This part is the top of a square vacuum chamber, with the side walls down to a joint. The chamber is 229 mm wide and high inside and 305 mm deep; measure from its mouth and its centre.
- Floor part: its walls come up to 60 mm below centre.
- Back plate: 235 mm square with 9 mm corner radii, against the rear end.
- Two stiffening frames round the outside, 51 to 56 and 176 to 181 mm from the mouth, with openings 236.6 mm square and 8 mm corner radii; over the middle 100 mm of each side they step in to 235.2 mm across.
- Door seal: a rubber groove 2.4 mm wide and 12 mm deep, stretched over the front edge.
- Vacuum tube, 6.35 mm outside, through the left wall 80 mm from the mouth and 92 mm above centre.

Full vacuum inside, up to 200 °C, with solvent vapour and alcohol wiping. All joints must be gas-tight.

Solvent vapour, heat and gas-tight joints point to 304 stainless, which welds well and needs no coating. The frames set the thickness. The longest free span is 124 mm, from the rear frame to the back plate: in 3 mm sheet that gives 0.101 × 124² / (2 × 3²) = 86 MPa, against a yield of roughly 140 MPa at 200 °C. The seal's 2.4 mm groove grips a 3 mm edge.

I laser-cut the blank and fold it into an open channel, 235 mm wide outside with legs 177.5 mm high. A closed box would trap the punch. The inside radius is 6 mm, which makes 9 mm outside, so the corners match the back plate, pass through the frames and wipe clean. The joint with the floor stays clear of the middle of the wall.

A single 6.5 mm hole locates the tube for welding. The part is TIG-welded to its neighbours and then passivated.

CAD program (FreeCAD, mm):

```python
"""Chamber roof. Roof (1) or floor (-1) of the chamber, with the walls as far as the seam.

Origin at the centre of the mouth; Y points up and Z out of the mouth.
PORTS are in the whole oven's axes: y to the rear, z up. The second one lies in the floor part.
"""

import math

import FreeCAD as App
import Part
from FreeCAD import Vector

AXIS_Z, MOUTH_Y, ROOM, ROOM_DEPTH = 228, -5, 229, 305
WALL = 3
CORNER = 6
SEAM = -60
SHELL = ROOM + 2 * WALL
PORTS = [(75, 320), (255, 140)]
FRONT = App.Rotation(Vector(1, 0, 0), 90)
LEFT = FRONT * App.Rotation(Vector(0, 1, 0), -90)
CHAMBER = App.Placement(Vector(0, MOUTH_Y, AXIS_Z), FRONT)


def bend(a, r):
    """One surface of the folded sheet in section, from seam to seam around two corners."""
    c = a - r
    m = c + r * math.sqrt(0.5)
    return [
        Part.LineSegment(Vector(a, SEAM, -ROOM_DEPTH), Vector(a, c, -ROOM_DEPTH)).toShape(),
        Part.Arc(Vector(a, c, -ROOM_DEPTH), Vector(m, m, -ROOM_DEPTH), Vector(c, a, -ROOM_DEPTH)).toShape(),
        Part.LineSegment(Vector(c, a, -ROOM_DEPTH), Vector(-c, a, -ROOM_DEPTH)).toShape(),
        Part.Arc(Vector(-c, a, -ROOM_DEPTH), Vector(-m, m, -ROOM_DEPTH), Vector(-a, c, -ROOM_DEPTH)).toShape(),
        Part.LineSegment(Vector(-a, c, -ROOM_DEPTH), Vector(-a, SEAM, -ROOM_DEPTH)).toShape(),
    ]


def pierce(sheet, places, d, frame=App.Placement()):
    """Holes through the sheet at these places, for a piece that stands at frame."""
    hole = Part.makeCylinder(d / 2, 11, Vector(0, 0, -9))
    return sheet.cut([hole.transformed((frame.inverse() * p).toMatrix()) for p in places])


side = 1

a = side * SHELL / 2
b = a - side * WALL
outer = bend(a, side * (CORNER + WALL))
inner = bend(b, side * CORNER)
left_seam = Part.LineSegment(Vector(-a, SEAM, -ROOM_DEPTH), Vector(-b, SEAM, -ROOM_DEPTH)).toShape()
right_seam = Part.LineSegment(Vector(b, SEAM, -ROOM_DEPTH), Vector(a, SEAM, -ROOM_DEPTH)).toShape()
section = Part.Face(Part.Wire(outer + [left_seam] + inner[::-1] + [right_seam]))
channel = section.extrude(Vector(0, 0, ROOM_DEPTH))
channel = pierce(channel, [App.Placement(Vector(-SHELL / 2, y, z), LEFT) for y, z in PORTS], 6.5, CHAMBER)

result = channel
Part.show(result)
```
